This is the moving part of a hand-set needle valve for vacuum and nitrogen on a laboratory oven. Powders lie in the oven, so flow must start gently and take at least two turns to open fully.

Heights are from the valve's seat, a 3 mm edge in a stainless body.

- Side port: crosses the bore from 1.4 to 10.2 mm.
- Reamed 6 mm bore: up to 22 mm. The stem must seal in it above the port.
- Body thread: M8 × 1, from 24.3 to 34.8 mm, 7 mm inside diameter. The stem goes in through it.
- Cap: its inner face, at 37.5 mm, is the stop when open. A 6.2 mm hole leads out.
- Knob hub: 6 mm bore, from 41 to 51 mm when shut.
- The setting must hold by itself.
- Water and solvent vapour; no paint or zinc.
- Two per oven, 800 a year.

The stem screws a cone onto the seat. I turn it from phosphor bronze, since a stainless thread would be liable to gall in the stainless body. Needle, seal land and thread are cut in one chucking, so the cone runs true to the bore.

The needle tapers at 20° a side, from 4 mm to 1.6 mm. One turn lifts it 1 mm and opens a ring of about 2.9 mm², against 7.1 mm² for the whole orifice. The shoulder above the thread is 34.5 mm from the seat, so it meets the cap after 3 mm, or three turns. The tip is then clear of the orifice.

An O-ring in a 3.6 mm groove seals the 6 mm bore, and its friction holds the setting. It sits about 15 mm above the seat and never reaches the port. With a 1.5 mm cord it measures 6.6 mm outside, so it passes the 7 mm thread uncut.

Beside the port the open stem is at most 4 mm thick, to leave room for flow. The upper end is 5.9 mm, for the knob's hub.

CAD program (build123d, mm):

```python
"""Valve stem, as shut, its knob end up. The valve's seat is at z = -21.8 (SEAT_Z), not at z = 0."""

from math import radians, tan
from build123d import *

CUT = Mode.SUBTRACT
SHEET = 1.2
HUB_L = 10
POINT = tan(radians(31))  # height of a drill's cone over its radius
STEM_THREAD = 8
SEAL_DRILL = 5.8
SEAL_END = -21
ORIFICE = 3
SEAT_Z = SEAL_END - (SEAL_DRILL - ORIFICE) / 2 * POINT
CAP_Z = SHEET + 6
CAP_ROOM = 8.5
CAP_H = 10.5
LIFT = 3
STEM_D, STEM_THREAD_L, NEEDLE_D, NEEDLE_TIP, NEEDLE_ANGLE = 5.9, 9, 4, 1.6, 20
RING_Z, RING_GROOVE_D, RING_GROOVE_W = -6.5, 3.6, 2
STEM_SHOULDER, KNOB_Z = CAP_Z + CAP_ROOM - LIFT, CAP_Z + CAP_H + 1.5


def turned(steps, plane=Plane.XY, mode=Mode.ADD):
    """A solid of revolution about the plane's normal, from (diameter, height) pairs."""
    with BuildSketch(Plane(plane.location * Plane.XZ.location)) as section:
        Polygon((0, steps[0][1]), *[(d / 2, z) for d, z in steps if d], (0, steps[-1][1]), align=None)
    revolve(section.sketch, Axis(plane.origin, plane.z_dir), mode=mode)


def groove(d, root, start, end):
    with BuildSketch(Plane.XY.offset(start)) as ring:
        Circle(d)
        Circle(root / 2, mode=CUT)
    extrude(ring.sketch, end - start, mode=CUT)


def needle_steps():
    """The stem from its tip to the start of its thread."""
    rise = 1 / (2 * tan(radians(NEEDLE_ANGLE)))
    land, thread = RING_Z - 2 * RING_GROOVE_W, STEM_SHOULDER - STEM_THREAD_L
    return [(NEEDLE_TIP, SEAT_Z - (ORIFICE - NEEDLE_TIP) * rise), (NEEDLE_D, SEAT_Z + (NEEDLE_D - ORIFICE) * rise),
            (NEEDLE_D, land - 2), (STEM_D, land), (STEM_D, thread), (STEM_THREAD - 1.4, thread), (STEM_THREAD, thread + 0.7)]


with BuildPart() as stem:
    turned(needle_steps() + [(STEM_THREAD, STEM_SHOULDER), (STEM_D, STEM_SHOULDER), (STEM_D, KNOB_Z + HUB_L)])
    groove(STEM_D, RING_GROOVE_D, RING_Z - RING_GROOVE_W / 2, RING_Z + RING_GROOVE_W / 2)

result = stem.part
```
